A geared motor delivers 3 N m at peak through this shaft, at 30 rpm, with 50 N of side load 18 mm out. Stations run from the mounting face, positive toward the tip. The host's hub needs 8 mm h7 with a flat at 7 mm across, at least 15 mm long, ending at +27. A ball bearing of 8 mm bore sits from +3.3 to +6.8, kept by a snap ring of 0.8 mm wire, and a bronze bearing of 5 mm bore lies from −15.95 to −11.35. Between them a gear wheel, pressed on from the rear, fills −10.9 to −4.4; its bore is a round 8 mm in front and, for the last 2.1 mm, a D of 7.4 mm, 6.4 across. A pull must end on a 0.5 mm shim lying against the housing at −3. The yearly need is 100,000.

C45 bar is turned in steps that let each neighbour slide on from its own end. The flats are milled, the tail is induction-hardened where it runs in bronze, and the seats are ground.

- **Tail:** 4.97 mm, for 0.03 mm of play in the 5 mm bearing.
- **Wheel seat:** 8.015 mm, a press fit that centres and grips the wheel. Behind it a 7.28 mm step with a flat backs up the grip.
- **Collar:** 10 mm across and 0.8 thick. The wheel stops against its rear; its front stands 0.1 mm off the shim and takes a pull.
- **Journal:** 8.005 mm under the ball bearing, with a groove for the snap ring just beyond it.
- **Output end:** 7.99 mm, with a 17.5 mm flat.

The groove leaves 7.2 mm, where 3 N m gives 3,000 / (π × 7.2³ / 16) = 41 MPa in shear, so the shaft is sized by its interfaces and not by strength.

The part in CadQuery (millimetres):

```python
"""Output shaft. z = 0 lies in the mounting face. Its wheel lies between the ball bearing and the tail, which runs in the bronze bearing"""

import cadquery as cq

LEAD_IN = 0.3  # chamfer at bores and shaft ends
RUNNING = 0.03  # play of the journals in their bushes
FLANGE_T = 3
BOSS_H = 7
FACE = (1.4, 1.4, 1.4, 3.1, 4.6, 6.5)
WHEEL_GAP, FLANGE_GAP, GEAR_CHAMFER = 0.45, 1.4, 0.2
WHEEL_AT = [WHEEL_GAP - FLANGE_GAP - FLANGE_T - sum(face + WHEEL_GAP for face in FACE[k:]) for k in range(len(FACE))]
WHEEL_FRONT_AT = [station + face for station, face in zip(WHEEL_AT, FACE)]
BRIDGE_AT, BRIDGE_T = WHEEL_AT[4], FACE[4]
SHAFT_D, SHAFT_UNDER, SHAFT_TIP_AT, SHAFT_CHAMFER = 8, 0.01, 27, 0.5  # 8 h7
SHAFT_ACROSS_FLAT, SHAFT_FLAT_L = 7, 17.5
JOURNAL_OVER = 0.005  # 8 k5 under the ball bearing
SEAT_D = 8
SEAT_PRESS = 0.015
KEY_D, KEY_ACROSS_FLAT, KEY_L, KEY_PLAY, FLAT_PLAY = 7.4, 6.4, 2.3, 0.12, 0.04  # the flatted step backs up the seat's grip on the wheel
TAIL_D, TAIL_GAP = 5, 0.15  # the shoulder at its root lands on the bronze bearing under a hard push
COLLAR_D, END_PLAY = 10, 0.1  # the collar stops a pull
SHIM_T = 0.5
BEARING_W = 3.5
BEARING_SUNK = 0.2
BEARING_AT = BOSS_H - BEARING_SUNK - BEARING_W
SNAP_WIRE = 0.8
SNAP_GROOVE_D = 7.2
SNAP_GROOVE_W = 1
SNAP_AT = BEARING_AT + BEARING_W + SNAP_WIRE / 2
TAIL_END_AT, TAIL_ROOT_AT = BRIDGE_AT + TAIL_GAP, BRIDGE_AT + BRIDGE_T + TAIL_GAP
KEY_END_AT, COLLAR_FRONT_AT = WHEEL_AT[-1] + KEY_L, -FLANGE_T - SHIM_T - END_PLAY

tail_r, key_r, seat_r = (TAIL_D - RUNNING) / 2, (KEY_D - KEY_PLAY) / 2, (SEAT_D + SEAT_PRESS) / 2
journal_r, shaft_r = (SHAFT_D + JOURNAL_OVER) / 2, (SHAFT_D - SHAFT_UNDER) / 2
outline = [(0, TAIL_END_AT), (tail_r - LEAD_IN, TAIL_END_AT), (tail_r, TAIL_END_AT + LEAD_IN), (tail_r, TAIL_ROOT_AT)]
outline += [(key_r - GEAR_CHAMFER, TAIL_ROOT_AT), (key_r, TAIL_ROOT_AT + GEAR_CHAMFER), (key_r, KEY_END_AT), (seat_r, KEY_END_AT + seat_r - key_r)]
outline += [(seat_r, WHEEL_FRONT_AT[-1]), (COLLAR_D / 2, WHEEL_FRONT_AT[-1]), (COLLAR_D / 2, COLLAR_FRONT_AT), (journal_r, COLLAR_FRONT_AT)]
outline += [(journal_r, SNAP_AT), (shaft_r, SNAP_AT), (shaft_r, SHAFT_TIP_AT - SHAFT_CHAMFER), (shaft_r - SHAFT_CHAMFER, SHAFT_TIP_AT), (0, SHAFT_TIP_AT)]

snap_groove = (
    cq.Workplane("XZ")
    .moveTo((SNAP_GROOVE_D + SNAP_GROOVE_W) / 2, SNAP_AT)
    .circle(SNAP_GROOVE_W / 2)
    .revolve(360, (0, 0), (0, 1))
)
shaft_flat = cq.Workplane(
    "XY", origin=(SHAFT_ACROSS_FLAT - SHAFT_D / 2, 0, SHAFT_TIP_AT - SHAFT_FLAT_L)
).box(SHAFT_D, SHAFT_D, SHAFT_FLAT_L, centered=(False, True, False))
# the wheel turns the shaft by this flat if the press fit slips
key_flat = cq.Workplane(
    "XY", origin=(KEY_ACROSS_FLAT - KEY_D / 2 - FLAT_PLAY, 0, TAIL_ROOT_AT)
).box(SHAFT_D, SHAFT_D, KEY_END_AT - TAIL_ROOT_AT, centered=(False, True, False))

result = (
    cq.Workplane("XZ")
    .polyline(outline)
    .close()
    .revolve(360, (0, 0), (0, 1))
    .cut(snap_groove)
    .cut(shaft_flat)
    .cut(key_flat)
)
```
